Design the front support of the work table in a laser cutter: it bridges two steel girders whose inner faces are 322 mm apart, while a scrap drawer slides out beneath it. Heights count from the steel floor between the girders and widths from the middle: the table's underside lies at 95 mm, with holes for M6 screws at ±83 mm; the drawer is 280 mm wide and 50 mm high; its 10 mm square guide bars lie on the floor from ±141 to ±151 mm, and two more hang over its rims from ±135 to ±145 mm, at heights of 51 to 61 mm; rail pads on the girders reach in to ±155 mm between 57 and 67 mm. At worst the whole table load of 590 N stands over the middle of this support, amid hot spatter, and 300 machines are built a year.

The support has to be a portal: strong above the drawer, narrow beside it. I cut it from 12 mm S235 plate, which welds to girders and floor. The table's seat is milled and tapped only in the welded bed, so welding distortion doesn't reach the table.

The bridge fills the height from the upper guides to the table, 34 mm. With 590 N at its middle it bends to about 19 MPa (590 x 292 / 4 / 2312), far below the 235 MPa yield. The upper guides can be welded to its underside.

The opening is stepped and passes the guide bars' sides with 1 mm to spare. That leaves legs 9 mm wide at the floor and 15 mm above. They stop 1 mm under the rail pads. The upper part is 304 mm wide, 3 mm clear of each pad, and joins each leg over 6 mm. The thickness leaves 3 mm beside the M6 threads.

CAD program (build123d, mm):

```python
"""Front bearer. z counts from the ground under the machine: the steel floor between the girders lies at z = 76. The plate's middle lies at y = 112."""

import math
from typing import NamedTuple
from build123d import *

RIGHT, LEFT, BACK, FRONT, UP, DOWN = (Vector(v) for v in ((1, 0, 0), (-1, 0, 0), (0, 1, 0), (0, -1, 0), (0, 0, 1), (0, 0, -1)))
CUT = Mode.SUBTRACT


def both(half, mid=0):
    return (mid - half, mid + half)


def grid(xs, ys, zs):
    """All points with these coordinates; each is one number or several."""
    xs, ys, zs = (v if isinstance(v, (list, tuple)) else [v] for v in (xs, ys, zs))
    return [Vector(x, y, z) for x in xs for y in ys for z in zs]


def point_in(frame, at):
    return (frame * Pos(Vector(at))).position


def way_in(frame, way):
    return point_in(frame, way) - frame.position


class Screws(NamedTuple):
    """Like screws: where their heads bear, the way they are driven, and the thickness that they clamp."""

    head: str
    d: int
    length: int
    at: list
    way: Vector
    grip: float
    lock: str = ""

    def within(self, *frames):
        return self._replace(at=[point_in(f, p) for f in frames for p in self.at], way=way_in(frames[0], self.way))


PITCH = {3: 0.5, 4: 0.7, 5: 0.8, 6: 1, 8: 1.25, 10: 1.5}
PLATE = 3
PLINTH_Z = (17, 27)
BOTTOM = PLINTH_Z[1]
CAB_Z = (BOTTOM + 6, 776)
CROSS_TUBE = (60, 40, 3)
GIRDER = (100, 60, 4)
GIRDER_X = 211
GIRDER_Z = CAB_Z[0] + CROSS_TUBE[1]
PAD_T = 10
PAD_Z = GIRDER_Z + GIRDER[1] + PAD_T
WELL = GIRDER_X - GIRDER[0] / 2  # half the room between the girders
FLOOR_Z = GIRDER_Z + PLATE
TRAY_HALF = 140
TRAY_H = 50
TRAY_PLAY = 1
GUIDE_BAR = 10
TABLE_Z = 189
TABLE_T = 12
TABLE_HALF = (152, 190)
JAW_T = 6
FRAME_Z = (TABLE_Z - JAW_T - TABLE_T, TABLE_Z - JAW_T)
BEARER_Y, BEARER_T = (112, 478), 12
TABLE_SCREWS = Screws("Cap", 6, 16, grid(both(83), BEARER_Y, FRAME_Z[1] - 6.5), DOWN, TABLE_T - 6.5)


def block(xs, ys, zs, mode=Mode.ADD, r=0, along=Axis.Z):
    """A box between these coordinates; r rounds its edges along one axis."""
    low = Vector(min(xs), min(ys), min(zs))
    box = Solid.make_box(*(Vector(max(xs), max(ys), max(zs)) - low), Plane(low))
    add(box.fillet(r, box.edges().filter_by(along)) if r else box, mode=mode)


def rods(points, way, d, span, mode=Mode.ADD):
    """A cylinder at each point, over span (a length, or from and to) along way."""
    start, end = span if isinstance(span, tuple) else (0, span)
    add([Solid.make_cylinder(d / 2, end - start, Plane(Vector(p) + way * start, z_dir=way)) for p in points], mode=mode)


def holes(points, way, d, span):
    rods(points, way, d, span, CUT)


def tap(screws, through=0):
    """Tapped holes: through a wall of that thickness, or blind, with run-out and the core hole beyond."""
    pitch = PITCH[screws.d]
    end = screws.grip + through if through else math.ceil(screws.length + 1.5 * pitch)
    holes(screws.at, screws.way, screws.d, (screws.grip, end))
    if not through:
        holes(screws.at, screws.way, screws.d - pitch, (end, end + 2 * pitch))


def bearer(y, foot):
    block(both(WELL), both(BEARER_T / 2, y), (foot, PAD_Z - PAD_T - 1))
    block(both(TABLE_HALF[0]), both(BEARER_T / 2, y), (FLOOR_Z, FRAME_Z[0]))
    tap(TABLE_SCREWS)


ys, over = both(BEARER_T, BEARER_Y[0]), TRAY_PLAY + GUIDE_BAR
with BuildPart() as plate:
    bearer(BEARER_Y[0], FLOOR_Z)
    block(both(TRAY_HALF + GUIDE_BAR / 2 + 1), ys, (GIRDER_Z, FLOOR_Z + TRAY_H + over), CUT, r=1, along=Axis.Y)  # the tray and its upper guides
    block(both(TRAY_HALF + over + 1), ys, (GIRDER_Z, FLOOR_Z + over), CUT, r=1, along=Axis.Y)  # its side guides

result = plate.part
```
